At a robot's wrist, a drive board needs a lid that keeps dust out and has no edge that hurts a passer-by. Heights are from the joint's front face, along its axis.

What it sits on: a housing rim 128 mm long (x) by 123 wide, with 4.5 mm walls. The rim is at 92 mm for all x below 0, then climbs to 132 at x = 48. It carries a sponge strip, 4 mm free, which seals when pressed to 2.8.

What it is held by: four M3 spacers with 5.5 mm hexagons, ending at 156.4 mm, at 45° on a 74 mm circle.

What it covers: a board of 88 mm diameter with parts up to 152 mm.

The wrist moves fast near stacked cartons, so keep the lid low and light. IP54; 120 a year; the mould must stay cheap.

To stay low, the face lies at 164 mm, only 7.6 above the spacers. That is just enough for a 3 mm floor under each screw, then washer and head, which end 1.1 mm below the skin.

On the open half the lid is 69 mm deep, since the rim drops to 92. Such a depth needs draft, so the walls lean 1.5° and the mould opens straight, with no slides. PC-ABS at 3 mm withstands knocks, and the 10 mm rounding at the face leaves no hard edge.

The bosses rest on the spacers and hold the edge 2.8 mm off the rim, which fixes the gasket's squeeze. A shallow 6.6 mm recess in each centres the lid while the screws go in.

Deep walls would flex when pushed, so four ribs stiffen them. On the open half, draft thickens these from 1.6 mm at the foot to just over 3 under the face. That is as thick as the wall, so sink marks will show outside; a textured skin makes them less plain. Their feet dip 5 mm inside the housing, 1 mm off its wall. A push moves the near feet away from that wall, so only the far ones can catch it: after 1.2 mm of movement along x, or 1.7 across. The pushed wall itself has just its ribs to hold it.

CAD program (CadQuery, mm):

```python
"""Pitch cap."""

import math
import cadquery as cq

CLEARANCE = {3: 3.4, 4: 4.5, 5: 5.5, 6: 6.6, 8: 9.0, 10: 11.0, 12: 13.5}
LEAD = 0.5  # lead-in chamfer
PILOT = 3
END_TURNS, COIL_ROOM, END_PLATE = 4, 1, 10  # the potted end turns stay so far from the carrier's floor and from the end plate
PILLARS = 4
BELL_RIM = 36
PILLAR_LENGTHS = (8, 15)
BOARD_THICK = 2.4  # stiff enough for a key on its screw terminals
CAP_WALL = 3
CAP_EDGE = 10
CAP_DRAFT = 1.5
CAP_WELL = 7.4
CAP_FLOOR = 3
CAP_PILOT = (6.6, 2)
CAP_RIB, RIB_ANGLE, RIB_PLAY, RIB_REACH = (8, 1.6), 35, 1, 5  # the ribs' feet stand inside the housing's rim; under a push only the far ones can catch it
ROOT_BLEND = 1  # at the roots of ribs and bosses, where more would sink the skin
GASKET_GAP = 2.8
BARREL_BLEND = 32

# the small joint module, size 25
barrel = 122  # housing diameter at the seam
wall = 4.5
seat = 48  # the housing's shoulder
stack = 24
pillar_circle = 74
plate_front = seat + 2 * (COIL_ROOM + END_TURNS) + stack
plate_end = plate_front + PILOT + END_PLATE
board_top = plate_end + BELL_RIM + PILLAR_LENGTHS[0] + BOARD_THICK
pillar_top = board_top + PILLAR_LENGTHS[1]

# the pitch joint's housing: z along the joint's axis, x along the side port
long = 128  # the section under the cap is a circle of this size with two flats
wide = barrel + 1
parting = ((0, 92), (48, 132))  # (x, z) where the cap's rim leaves its low level, and where it reaches its high one
face = 164  # the cap's outer face


def at_pillars(shape, z):
    """The shape, repeated over the pillars."""
    places = cq.Workplane("XY", origin=(0, 0, z)).polarArray(pillar_circle / 2, 45, 360, PILLARS)
    return cq.Compound.makeCompound(places.eachpoint(lambda place: shape.moved(place), True).vals())


def barrel_section(inset=0.0, z=0.0):
    """A circle with two flats and blended corners."""
    radius, flat = long / 2 - inset, wide / 2 - inset
    reach = long / 2 - BARREL_BLEND  # from the axis to the middle of a blend
    y = wide / 2 - BARREL_BLEND
    x = math.sqrt(reach**2 - y**2)
    u, v = x * radius / reach, y * radius / reach
    return (
        cq.Workplane("XY", origin=(0, 0, z))
        .moveTo(-x, -flat)
        .lineTo(x, -flat)
        .tangentArcPoint((u, -v), relative=False)
        .threePointArc((radius, 0), (u, v))
        .tangentArcPoint((x, flat), relative=False)
        .lineTo(-x, flat)
        .tangentArcPoint((-u, v), relative=False)
        .threePointArc((-radius, 0), (-u, -v))
        .tangentArcPoint((-x, -flat), relative=False)
        .close()
    )


def above_parting(lift=0.0):
    """All that lies on the cap's side of the rim, from lift off it."""
    (x0, z0), (x1, z1) = parting
    back = lift * math.tan(math.atan2(z1 - z0, x1 - x0) / 2)
    return (
        cq.Workplane("XZ")
        .polyline([(-long, z0 + lift), (x0 - back, z0 + lift), (x1 - back, z1 + lift), (long, z1 + lift), (long, face + 80), (-long, face + 80)])
        .close()
        .extrude(long, both=True)
    )


def cap_dome(inset=0.0):
    """The cap's outside or, with an inset, its inside, drafted from the rim's low level."""
    low, top = parting[0][1], face - inset
    return barrel_section(inset, low).extrude(top - low, taper=CAP_DRAFT).faces(">Z").edges().fillet(CAP_EDGE - inset)


def tapered(diameter, high):
    """A post or a core pin that widens upward by 0.6 of the cap's draft."""
    return cq.Solid.makeCone(diameter / 2, diameter / 2 + high * math.tan(math.radians(0.6 * CAP_DRAFT)), high)


def cap_rib(angle):
    """A drafted rib up the cap's wall, and its foot, which leads into the housing."""
    (x0, z0), (x1, z1) = parting
    reach = long / 2 - wall - RIB_PLAY
    low = z0 + (z1 - z0) * min(1, max(0, (reach * math.cos(math.radians(angle)) - x0) / (x1 - x0))) - RIB_REACH
    high = face - low
    spread = 2 * high * math.tan(math.radians(0.6))
    rib = (
        cq.Workplane("XY", origin=(reach, 0, low))
        .rect(2 * CAP_RIB[0], CAP_RIB[1])
        .workplane(offset=high)
        .rect(2 * CAP_RIB[0] + spread, CAP_RIB[1] + spread)
        .loft()
        .rotate((0, 0, 0), (0, 0, 1), angle)
    )
    foot = rib.intersect(cq.Workplane(obj=cq.Solid.makeCone(reach - LEAD, reach + LEAD, 2 * RIB_REACH, cq.Vector(0, 0, low))))
    return rib.val(), foot.val()


foot = pillar_top - CAP_PILOT[1]
floor = pillar_top + CAP_FLOOR
ribs, feet = zip(*(cap_rib(turn + side * RIB_ANGLE) for turn in (0, 180) for side in (-1, 1)))
bosses = at_pillars(tapered(CAP_WELL + 3.6, face - foot - 1), foot)  # they seat over the pillars

inside = cap_dome(CAP_WALL)
skin = inside.shells().val()
posts = cq.Compound.makeCompound([*ribs, *bosses.Solids()])


def is_root(edge):
    """Whether a rib or a boss meets the cap's inside along this edge, above the rim."""
    middle = edge.positionAt(0.5)
    point = cq.Vertex.makeVertex(*middle.toTuple())
    return middle.z > parting[0][1] + LEAD and point.distance(skin) < 1e-3 and point.distance(posts) < 1e-3


room = inside.cut(posts).edges().filter(is_root).fillet(ROOT_BLEND)

cover = (
    cap_dome()
    .intersect(above_parting(GASKET_GAP))
    .cut(room)
    .union(cq.Compound.makeCompound(feet))
    .union(bosses)
    .cut(at_pillars(cq.Solid.makeCone(CAP_PILOT[0] / 2 + LEAD, CAP_PILOT[0] / 2, CAP_PILOT[1]), foot))
)

# the rooms of the four screws: a well for the head, and the hole in its floor
cover = cover.cut(at_pillars(tapered(CAP_WELL, face - floor + 1), floor))
cover = cover.cut(at_pillars(cq.Solid.makeCylinder(CLEARANCE[3] / 2, CAP_FLOOR + 1), pillar_top))

result = cover
```
